An exoskeleton holds its wearer's waist in a corset. Design the outer skin of the rear part, which joins the frame to the belts. Datum: x left from the middle, y back from the hip axis, z height above the floor.

The frame's plate is flat at y 130 and spans z 994 to 1270. Under the skin's bends, at x ±119 to ±145, the frame's clamps reach up to z 998.5; on the plate's front, two lifting rings begin at z 1243. Six M4 screws in 8 mm steel bushes pass at x ±55, z 1025, 1126 and 1215. A stiff plastic layer is glued inside; it goes round the sides and stops at y 16. On each side a front flap and two 38 mm belts arrive inside x ±178 and end at y 16. The flaps cover z 992 to 1208 at y 0.

With both hips at peak torque, 240 N m over belts 140 mm apart, a belt pulls with 860 N at each side. Expect sweat and daily wiping. We build 50 a year.

The skin has to be sewn, bent round the waist and wiped, so it is 2 mm leather, cut flat from sheet and laid over a form.

It makes a U, 360 mm wide, with 85 mm bends from the back to the sides. The sides run forward to y −8. The stiff layer stops at y 16, so 24 mm of plain leather remain on each side, and there the needle can go through skin, belt and flap together.

A belt's 860 N on 38 × 2 mm of leather is 11 MPa. Good leather bears about twice that; the seam itself must be pull-tested.

The lower edge is level at 999. The upper edge rises from 1,210 at the sides to 1,240 at the back, which supports the spine and leaves the arms free. Six 8.6 mm holes clear the bushes, so the screws clamp steel and not leather that would creep.

CAD program (build123d, mm):

```python
"""Corset cover."""

import math
from collections import namedtuple
from build123d import *

UP = (Align.CENTER, Align.CENTER, Align.MIN)
PX = (1, 0, 0)
PY = (0, 1, 0)
NY = (0, -1, 0)
PZ = (0, 0, 1)


def at(x, y, z, way=PZ):
    """The place of a screw or hole: its z looks out of the work."""
    return Plane((x, y, z), x_dir=PY if abs(way[0]) > 0.99 else PX if way[0] == 0 else None, z_dir=way).location


def polar(radius, angle):
    return radius * math.cos(math.radians(angle)), radius * math.sin(math.radians(angle))


Band = namedtuple("Band", "sides radii start end thick")
COVER_T = 2
PLATE_Y = 130
CORSET_X = 180
CORSET_LOW = 999
CORSET_HIGH = 1212
STIFFENER_T = 4
BACK_FOAM_T = 12
CORSET = Band([(0, CORSET_X), (90, PLATE_Y), (180, CORSET_X)], [85] * 2, -8, 8, COVER_T)
CORSET_INSIDE = PLATE_Y - COVER_T - STIFFENER_T
BUSH_D, BUSH_FLANGE = 8, (18, 2)  # the corset's screws clamp steel to metal, not the leather
CORSET_SCREWS = [at(x, CORSET_INSIDE - BUSH_FLANGE[1], z, NY) for x in (-55, 55) for z in (1025, 1126, 1215)]


def rod(d, z, places=(Location(),), mode=Mode.ADD):
    with Locations(*places), Locations((0, 0, min(z))):
        Cylinder(d / 2, abs(z[1] - z[0]), align=UP, mode=mode)


def drill(places, d, depth=60, above=0):
    rod(d, (-depth, above), places, Mode.SUBTRACT)


def inside(band, depth, thick, **changes):
    """The layer that lies depth under a band's outer face."""
    turns = [b[0] - a[0] for a, b in zip(band.sides, band.sides[1:])]
    return band._replace(sides=[(a, d - depth) for a, d in band.sides], radii=[r - math.copysign(depth, t) for r, t in zip(band.radii, turns)], thick=thick, **changes)


Leg = namedtuple("Leg", "start normal length radius turn")


def along(leg, share):
    """The point and the normal's direction at this share of a leg."""
    if not leg.turn:
        return leg.start + Vector(polar(leg.length * share, leg.normal + 90)), leg.normal
    radius, normal = math.copysign(leg.radius, leg.turn), leg.normal + leg.turn * share
    return leg.start - Vector(polar(radius, leg.normal)) + Vector(polar(radius, normal)), normal


def legs(band):
    """The flats and bends of a band's middle surface, in turn."""
    middle = inside(band, band.thick / 2, 0)
    normal, distance = middle.sides[0]
    here, found = Vector(polar(distance, normal)) + Vector(polar(band.start, normal + 90)), []
    for (following, distance), radius in zip(middle.sides[1:], middle.radii):
        turn = following - normal
        to_corner = (distance - here.dot(Vector(polar(1, following)))) / math.sin(math.radians(turn))
        found.append(Leg(here, normal, to_corner - radius * math.tan(math.radians(abs(turn) / 2)), 0, 0))
        found.append(Leg(along(found[-1], 1)[0], normal, radius * math.radians(abs(turn)), radius, turn))
        here, normal = along(found[-1], 1)
    return found + [Leg(here, normal, band.end - here.dot(Vector(polar(1, normal + 90))), 0, 0)]


def sloping_band(band, low, high):
    """A band whose edges follow the heights low(y) and high(y)."""
    def across(leg, share):
        point, normal = along(leg, share)
        bottom, top = low(point.Y), high(point.Y)
        return Plane((point.X, point.Y, (bottom + top) / 2), x_dir=Vector(polar(1, normal)), z_dir=Vector(polar(1, normal - 90))) * Face.make_rect(band.thick, top - bottom)

    with BuildPart() as piece:
        for leg in legs(band):
            count = 8 if leg.turn else 1
            loft([across(leg, k / count) for k in range(count + 1)])
    return piece.part


band = CORSET
inset = 0
hole = BUSH_D + 0.6

with BuildPart() as back:
    add(sloping_band(band, lambda y: CORSET_LOW + inset, lambda y: CORSET_HIGH - inset + 0.22 * y))
    drill(CORSET_SCREWS, hole, 10, BACK_FOAM_T)

result = back.part
```
